- Job: carry a flexible sealing cup up and down a dry cylinder. Piston and rod may rock together.
- Datum: centre of the crank bearing; z toward the cylinder.
- Bearing: 47 mm outside, 12 mm wide, on a 5 mm throw. The rod must be free to centre itself along the shaft at assembly, then grip the outer ring.
- Cup: seats on a flat face at z 75.5; its lip guides the rod at z 78.7. A retainer above it takes a central M5 screw.
- Cylinder: 63.5 mm bore. The rod passes through a slot about 32 mm wide below it.
- Beside the crank, along the shaft, there is 7 mm of room on one side of the bearing's middle and 8 mm on the other.
- A key reaches the eye only from the side, below the shaft.
- Load: 890 N down the rod, 1,400 strokes a minute.
- 40,000 a year.

Since rocking is allowed, I cast piston and rod as one piece and need no gudgeon pin. A380 die casting keeps the moving mass low, and parting it in the rod's middle plane lets both sides draft freely.

The shank is an I-section, 24 mm wide and 12 mm thick with a 3 mm web. Its area is about 130 mm², so 890 N gives about 7 MPa. The 61 mm crown leaves 1.25 mm all round in the bore, enough for the 3.6° tilt.

The eye is bored to 47 mm with a 5 mm wall, and slit 1.5 mm wide at the bottom. An M4 screw across the slit closes it on the bearing once the cup has centred the rod; its head faces sideways, where the key comes in. The lug for this screw runs out into the eye.

A boss under the crown gives the retainer's M5 screw its thread.

The part in OpenSCAD (millimetres):

```openscad
// Piston.

$fn = 96;
FN_LARGE = 192; // eye, bore and crown
eps = 0.01;

STOCK = 0.5; // machining stock of the die castings
DRAFT = 2;   // draft angle of the die castings
ROD_BEARING = [25, 47, 12];
ROD_L = 75.5;
ROD_T = 12;
EYE_R = 28.5;
CROWN_D = 61;
CROWN_T = 3.5;
SHANK_W = 24;
CLAMP_Z = -29;
CLAMP_W = 30;
SLIT = 1.5;

// Round boss that narrows with the draft.
module drafted_disc(r, h) {
    cylinder(h = h, r1 = r, r2 = r - h * tan(DRAFT));
}

// Fillets of radius r, centred at [±x, y], between a disc about the origin
// and the upright sides of a bar.
module drafted_fillets(x, y, r, h) {
    for (m = [0, 1])
        mirror([m, 0, 0])
            difference() {
                linear_extrude(h)
                    polygon([[0, 0], [x, y], [0, y]]);
                translate([x, y, -eps])
                    cylinder(
                        h = h + 2 * eps,
                        r1 = r - eps * tan(DRAFT),
                        r2 = r + (h + eps) * tan(DRAFT)
                    );
            }
}

module outline() {
    h = ROD_T / 2;
    l = ROD_L - 2;
    inset = 2 * h * tan(DRAFT);
    fillet_r = 10;
    fillet_x = SHANK_W / 2 + fillet_r;

    drafted_disc(EYE_R, h, $fn = FN_LARGE);
    translate([0, l / 2, 0])
        linear_extrude(h, scale = [1 - inset / SHANK_W, 1 - inset / l])
            square([SHANK_W, l], center = true);
    drafted_fillets(
        fillet_x, sqrt(pow(EYE_R + fillet_r, 2) - pow(fillet_x, 2)),
        fillet_r, h, $fn = FN_LARGE
    );
}

module lug() { // it runs out into the eye
    h = 4;
    w = CLAMP_W + 2 * STOCK;
    l = 20;
    corner_r = 2;
    fillet_r = 3;
    fillet_x = w / 2 + fillet_r;

    translate([0, CLAMP_Z - 4.5 + l / 2, 0])
        hull()
            for (x = [-1, 1], y = [-1, 1])
                translate([x * (w / 2 - corner_r), y * (l / 2 - corner_r), 0])
                    drafted_disc(corner_r, h);
    drafted_fillets(
        fillet_x, -sqrt(pow(EYE_R - 0.3 + fillet_r, 2) - pow(fillet_x, 2)),
        fillet_r, h
    );
}

module pocket() {
    pocket_l = ROD_L - EYE_R + 6;
    pocket_w = SHANK_W - 6.5;
    depth = ROD_T / 2 - 1.5;
    taper = 5;
    corner_r = 2.5;
    floor_r = 1;
    // centre of the floor fillet, from the axis of the corner
    floor_x = corner_r - (depth - floor_r) * tan(taper) - floor_r / cos(taper);
    steps = 16;

    translate([0, EYE_R + pocket_l / 2, ROD_T / 2 - depth])
        hull()
            for (x = [-1, 1], y = [-1, 1])
                translate([x * (pocket_w / 2 - corner_r), y * (pocket_l / 2 - corner_r), 0])
                    rotate_extrude()
                        polygon(concat(
                            [[0, 0]],
                            [for (i = [0 : steps])
                                let (a = -90 + (90 - taper) * i / steps)
                                [floor_x + floor_r * cos(a), floor_r + floor_r * sin(a)]],
                            [
                                [corner_r, depth],
                                [corner_r, depth + eps],
                                [0, depth + eps]
                            ]
                        ));
}

module half() {
    rotate([90, 0, 0])
        difference() {
            union() {
                outline();
                lug();
            }
            pocket();
        }
}

module crown() {
    under = ROD_L - CROWN_T;
    rotate_extrude($fn = FN_LARGE)
        polygon([
            [0, ROD_L],
            [CROWN_D / 2, ROD_L],
            [CROWN_D / 2, under],
            [6, under - 2.5],
            [5, under - 3.5],
            [4.2, ROD_L - 17],
            [0, ROD_L - 19]
        ]);
}

// Piston and rod in one, about the middle of the eye.
module piston_casting() {
    half();
    mirror([0, 1, 0]) half();
    crown();
}

module bore() {
    rotate([90, 0, 0])
        cylinder(h = 2 * ROD_T, d = ROD_BEARING[1], center = true, $fn = FN_LARGE);
}

module crown_hole() {
    translate([0, 0, ROD_L - 13])
        cylinder(h = 13 + eps, r = 2.5);
}

module slit() {
    translate([0, 0, CLAMP_Z])
        cube([SLIT, ROD_T + 2 * eps, 18], center = true);
}

module clamp_holes() {
    translate([CLAMP_W / 2, 0, CLAMP_Z])
        rotate([0, 90, 0]) {
            // screw seat, as wide as the lug is thick: flats of the cylinder,
            // not its corners, lie along the faces of the lug
            rotate(180 / $fn)
                cylinder(h = 4, r = 4);
            // clearance hole
            translate([0, 0, -CLAMP_W / 2])
                cylinder(h = CLAMP_W / 2 + eps, r = 2.25);
            // thread hole
            translate([0, 0, -(CLAMP_W + 1)])
                cylinder(h = CLAMP_W + 1 + eps, r = 2);
        }
}

difference() {
    piston_casting();
    bore();
    crown_hole();
    slit();
    clamp_holes();
}
```
